A brush roller in a cleaning robot turns at 800 rpm on a small ball bearing at its free end. We need the piece that holds this bearing still in the robot and comes out with the roller when the owner clears hair.
- Bearing: 684ZZ, 4 × 9 × 4 mm.
- Datum: the bearing's face toward the roller. The roller's 4 mm pin passes through and ends 4.5 mm from the datum.
- Cradle in the robot: a U-shaped slot open downward, 12.8 mm wide with a round top, at its mouth from 0.4 mm before the datum to 7.4 mm beyond it. Its end walls have 0.6° of draft and are each 0.18 mm closer at the top, 17.4 mm above the mouth. A removable cover closes it from below.
- Load: up to 14 N upward, if the robot rests on its roller.
- Hair and grit arrive from the roller's side.
- 60,000 a year.

The piece must grip the bearing, fit a plain cradle and keep dirt out, so it is a small round cup with a closed end, moulded in ABS.

Outside it is 12.6 mm across and 7 mm long, which leaves 0.2 mm in the slot's width and at least 0.2 mm at each end. The owner can drop it in by feel, at any angle. On its projected area of 12.6 × 7 mm the 14 N makes only 0.16 MPa.

The bearing's seat is 8.92 mm, a light press on 9 mm. A taper leads in over the first 1.6 mm, and the last 2.4 mm have no draft, so the grip is even. The wall round it is about 1.8 mm.

Behind the bearing a 7.4 mm recess runs to 5.4 mm depth. It touches only the outer ring's side and leaves 0.9 mm beyond the pin. The remaining 1.6 mm closes the end, so hair can pass only from the roller's side. But that is where hair and grit arrive, and there the cup is open: a 684ZZ has only metal shields to stand in the way, and they leave a gap round the inner ring that no cup can close. So with that bearing the cup does not keep the dirt out. Before it is made, the roller's designer must change to a 684-2RS, whose rubber seals close that gap. It too measures 4 × 9 × 4 mm, so the cup's seat suits it. The roller's shoulder that meets it should be about 5 mm across, to touch the inner ring and not the seal. At 800 rpm the seals rub at only about 0.2 m/s, which rubber bears easily.

The part in build123d (millimetres):

```python
"""End cap."""

import math
from build123d import *

DRAFT = 0.6


def outline(*corners):
    """A polygon; a third number rounds that corner."""
    with BuildSketch() as sketch:
        Polygon(*[corner[:2] for corner in corners], align=None)
        for x, y, *radius in corners:
            if radius:
                fillet(sketch.vertices().sort_by_distance((x, y, 0))[0], radius[0])
    return sketch.sketch


def discs(d, *centres):
    with BuildSketch() as sketch:
        with Locations(*(centres or [(0, 0)])):
            Circle(d / 2)
    return sketch.sketch


def tapered(shape, z0, z1, angle=DRAFT):
    """The sketch drawn from z0 to z1, narrowing as it goes."""
    solids = []
    for face in shape.faces():
        solid = Solid.extrude(Pos(0, 0, z0) * face, (0, 0, z1 - z0))
        if angle:
            flanks = [f for f in solid.faces() if abs(f.normal_at().Z) < 0.5]
            solid = solid.draft(flanks, Plane((0, 0, z0), z_dir=(0, 0, z1 - z0)), angle)
        solids.append(solid)
    return Part(solids)


def rise(shape, z0, z1, angle=DRAFT):
    """Adds a drafted boss, rib or wall to the part being built."""
    add(tapered(shape, z0, z1, angle))


def sink(shape, z0, z1, angle=DRAFT):
    """Cuts a drafted hole or pocket into the part being built."""
    add(tapered(shape, z0, z1, angle), mode=Mode.SUBTRACT)


def turned(*profile, at=(0, 0)):
    """A profile of (r, z) revolved about an upright axis."""
    section = Plane.XZ * outline(*profile)
    return Pos(*at) * Solid.revolve(section.face(), 360, Axis.Z)


def bearing_seat(d, mouth, floor, at=(0, 0)):
    """A lead-in, then 2.4 mm without draft that grip."""
    knee = floor + math.copysign(2.4, mouth - floor)
    return turned((0, mouth), (d / 2 + 0.25, mouth), (d / 2, knee), (d / 2, floor), (0, floor), at=at)


END_CAP_D = 12.6
END_CAP_L = 7

with BuildPart() as cap:  # seat for a 684-2RS bearing, sealed toward the roller
    rise(discs(END_CAP_D), 0, END_CAP_L)
    add(bearing_seat(8.92, 0, 4), mode=Mode.SUBTRACT)
    sink(discs(7.4), 4, END_CAP_L - 1.6)

result = cap.part
```
